Required: a wheel that brings 0.8 N·m into a servo's last pinion, for seconds at stall. 5,000 a year.

Heights are in mm from the deck, radii from the wheel's own axis. The pinion it sits on has 12 teeth, module 0.4, 25°, shift +0.3. Between 4.35 and 7.05 their tips are ground down to Ø5.1; below that they stand full height, as a shoulder.

The driver is a hardened pinion of 12 teeth, module 0.3, 25°, shift +0.3, spanning 3.55 to 7.35 at 6.6 centres. The ratio is 32:12.

The output wheel turns just below, with its top at 4.15. The output's shaft passes 8.6 away and is Ø6.9. Above, a shim's lower face is at 7.1.

It runs in grease at up to 260 rpm, and it must never slip or creep on the pinion.

The driver puts 800 / 4.8 = 167 N on a tooth, which is 206 MPa over a 2.7 mm face at module 0.3, before form and notch. Bronze would not last, so it is 16MnCr5, turned, broached, hobbed and hardened.

Thirty-two teeth with a shift of −0.3 give tips of 10.02 mm, 0.14 mm clear of the output's shaft. The face fills the seat, 2.7 mm.

A plain press fit would have to hold the torque by friction. I broach the hole to the pinion's own tooth form instead, so twelve flanks drive it. The lands of the hole are arcs, 0.015 mm tight on the 5.1 mm tips, to centre the wheel and stop it creeping. Between them the hole goes in only to 4.45 mm, which clears the pinion's root fillets. Some 1.8 mm of rim is left between hole and tooth roots to take the press. Teeth are not ground; the pair is matched by rolling.

CAD program (build123d, mm):

```python
"""Fourth wheel. z = 0 is its upper face, 7.05 above the deck, and z runs down toward the deck; the wheel is the same either way up."""

from math import acos, cos, pi, radians, sin, tan
from build123d import *

MODULE = (0.3, 0.3, 0.3, 0.3, 0.4)
PINION_TEETH = (9, 9, 9, 12, 12)
WHEEL_TEETH = (18, 35, 35, 32, 31)
PRESSURE_ANGLE, SHIFT = 25, 0.3  # the shift is plus on each pinion and minus on its wheel
BACKLASH = (0.015, 0.015, 0.015, 0.01, 0.01)  # taken off each gear's teeth; the last two pairs are matched on a rolling tester
FACE = {1: 1.3, 2: 1.4, 3: 1.4, 4: 2.7, 5: 3.95}
SEAT_D = {1: 2.95, 2: 2.95, 3: 3.85, 4: 5.1}  # each wheel is broached, and pressed on its pinion's shortened teeth
SEAT_PRESS = 0.015  # on the diameter, over the whole width of each tooth's tip
WHEEL_BORE = {1: 2.5, 2: 2.5, 3: 3.35, 4: 4.45}  # the drilled hole that the broach starts from; it clears the pinion's root fillets


def polar(r, angle):
    return r * cos(angle), r * sin(angle)


def tip_d(module, teeth, shift, addendum, thin):
    return module * (teeth + 2 * addendum + 2 * shift)


def flank(module, teeth, shift, thin, foot, tip, points=5):
    """One involute flank between two diameters, as (radius, angle from the tooth's middle)."""
    a, pitch_r = radians(PRESSURE_ANGLE), module * teeth / 2
    base_r = pitch_r * cos(a)
    at_base = (module * (pi / 2 + 2 * shift * tan(a)) - thin) / (2 * pitch_r) + tan(a) - a
    radii = [(foot + (tip - foot) * k / (points - 1)) / 2 for k in range(points)]
    rolls = [acos(min(base_r / r, 1)) for r in radii]
    return [(r, at_base - tan(roll) + roll) for r, roll in zip(radii, rolls)]


def toothed(teeth, side, root):
    """The outline of a gear with that flank and root diameter; one tooth points along +x."""
    (foot_r, foot_a), (tip_r, tip_a), pitch = side[0], side[-1], 2 * pi / teeth
    with BuildSketch() as sketch:
        with BuildLine():
            for middle in (k * pitch for k in range(teeth)):
                Spline(*[polar(r, middle - a) for r, a in side])
                ThreePointArc(*[polar(tip_r, middle + a) for a in (-tip_a, 0, tip_a)])
                Spline(*[polar(r, middle + a) for r, a in reversed(side)])
                ThreePointArc(polar(foot_r, middle + foot_a), polar(root / 2, middle + pitch / 2), polar(foot_r, middle + pitch - foot_a))
        make_face()
    return sketch.sketch


def wheel_data(k):
    return MODULE[k - 1], WHEEL_TEETH[k - 1], -SHIFT, 1, BACKLASH[k - 1]


def gear_outline(module, teeth, shift, addendum, thin, beyond=0):
    """Involute teeth with rounded roots."""
    root, tip = module * (teeth - 2.5 + 2 * shift), tip_d(module, teeth, shift, addendum, thin)
    return toothed(teeth, flank(module, teeth, shift, thin, root + module / 2, tip + beyond), root)


def broached_hole(k):
    """The hole in wheel k: its lands are arcs, tight on the ground tips of its pinion's shortened teeth."""
    side = flank(MODULE[k], PINION_TEETH[k], SHIFT, 0, WHEEL_BORE[k], SEAT_D[k] - SEAT_PRESS, points=4)
    return toothed(PINION_TEETH[k], side, WHEEL_BORE[k])


k = 4

with BuildPart() as wheel:
    extrude(gear_outline(*wheel_data(k)), FACE[k], dir=(0, 0, 1))
    extrude(broached_hole(k), FACE[k], dir=(0, 0, 1), mode=Mode.SUBTRACT)

result = wheel.part
```
